A short shaft is needed to take the drive from a mitre gear to the wave generator that turns a robot's tool flange. Distances run forward from the crossing of the two gear axes, in mm.

- Mitre gear: bore 8, back face at 23, 3 mm cross pin at 18.5. Nothing may reach closer than 9 to the crossing.
- Two ball bearings 8 × 16 × 5, at 23 to 28 and 36 to 41, inner rings pressed on.
- Wave generator: bore 8, from 42.4 to 53.5, with a 2 × 2 × 6 key centred at 48. It must slide on by hand and be held endways.
- 0.8 N m at peak, 7,000 rpm, reversing.
- Runs in grease; 1,200 a year.

Strength is not the issue: 0.8 N m in an 8 mm shaft gives 16 × 800 / (π × 8³) = 8 MPa, and even three times that at the pin hole is little. What counts at 7,000 rpm is true running and seats that do not fret, so the shaft is turned from heat-treated 42CrMo4 and ground.

From 9.5 to 41 mm it is one diameter, 8.008 mm, for gear and bearings. A 10 mm collar, 1.4 mm wide, follows. The front bearing stops against one side of it and the wave generator against the other, so the collar sets both places.

In front of it the diameter drops to 7.99 mm, and the wave generator slides on over its key. The shaft ends 0.2 mm inside the hub, so a screw and washer in the M3 end thread clamp the hub and not the shaft. The gear is held by a reamed 3 mm cross hole, which fixes its angle and its place together.

CAD program (FreeCAD, mm):

```python
"""Twist shaft."""

import math
import FreeCAD as App
import Part
from FreeCAD import Vector

PITCH = {3: 0.5}
KEY_HIGH = {2: 0.8}  # DIN 6885 keys over their shafts
GEAR_WIDE = 6.5
GEAR_HUB_HIGH = 4.6
BEARING_WIDE = 5
TWIST_SPLINE_X = 47
MITRE_BACK = 23
TWIST_BEARINGS = (MITRE_BACK, 36)
CARTRIDGE_END = TWIST_BEARINGS[1] + BEARING_WIDE
TWIST_HUB_X = TWIST_SPLINE_X + GEAR_WIDE
MITRE_TOE = 9.5
MITRE_PIN = 18.5
SLIDING, SEATED = 7.99, 8.008  # 8 g6 and 8 m5
KEY = (2, 6)
TWIST_KEY = 48

LEAD = 0.3  # lead-in chamfer
COLLAR = 10
COLLAR_END = TWIST_SPLINE_X - GEAR_HUB_HIGH
SHAFT_END = TWIST_HUB_X - 0.2


def spun(profile):
    """A profile of (radius, level) revolved about Z."""
    points = [Vector(0, r, z) for r, z in profile]
    face = Part.Face(Part.makePolygon(points + points[:1]))
    return face.revolve(Vector(0, 0, 0), Vector(0, 0, 1), 360)


def keyseat(key):
    """The keyseat of an 8 mm shaft."""
    top, floor = 4, 4 + KEY_HIGH[2] - KEY[0]
    r = KEY[0] / 2
    low, high = key - KEY[1] / 2 + r, key + KEY[1] / 2 - r
    outline = Part.Wire([
        Part.Arc(Vector(top, r, low), Vector(top, 0, low - r), Vector(top, -r, low)).toShape(),
        Part.LineSegment(Vector(top, -r, low), Vector(top, -r, high)).toShape(),
        Part.Arc(Vector(top, -r, high), Vector(top, 0, high + r), Vector(top, r, high)).toShape(),
        Part.LineSegment(Vector(top, r, high), Vector(top, r, low)).toShape(),
    ])
    return Part.Face(outline).extrude(Vector(floor - top, 0, 0))


def end_screw(end, d=3, deep=8):
    """The end thread of an 8 mm shaft, with its drilled point."""
    drill = (d - PITCH[d]) / 2
    shoulder = deep + 3 * PITCH[d]
    point = drill / math.tan(math.radians(140 / 2))
    return spun([
        (0, end),
        (d / 2, end),
        (d / 2, end - deep),
        (drill, end - deep),
        (drill, end - shoulder),
        (0, end - shoulder - point),
    ])


shaft = spun([
    (0, MITRE_TOE),
    (SEATED / 2 - LEAD, MITRE_TOE),
    (SEATED / 2, MITRE_TOE + LEAD),
    (SEATED / 2, CARTRIDGE_END),
    (COLLAR / 2 - LEAD, CARTRIDGE_END),
    (COLLAR / 2, CARTRIDGE_END + LEAD),
    (COLLAR / 2, COLLAR_END - LEAD),
    (COLLAR / 2 - LEAD, COLLAR_END),
    (SLIDING / 2, COLLAR_END),
    (SLIDING / 2, SHAFT_END - LEAD),
    (SLIDING / 2 - LEAD, SHAFT_END),
    (0, SHAFT_END),
])

# gear pin: reamed to 3 mm, drilled through at 2.8 mm
reamed = Part.makeCylinder(1.5, 8, Vector(4, 0, MITRE_PIN), Vector(-1, 0, 0))
drilled = Part.makeCylinder(1.4, 1, Vector(-4, 0, MITRE_PIN), Vector(-1, 0, 0))

result = shaft
for cutter in (reamed, drilled, keyseat(TWIST_KEY), end_screw(SHAFT_END)):
    result = result.cut(cutter)

Part.show(result)
```
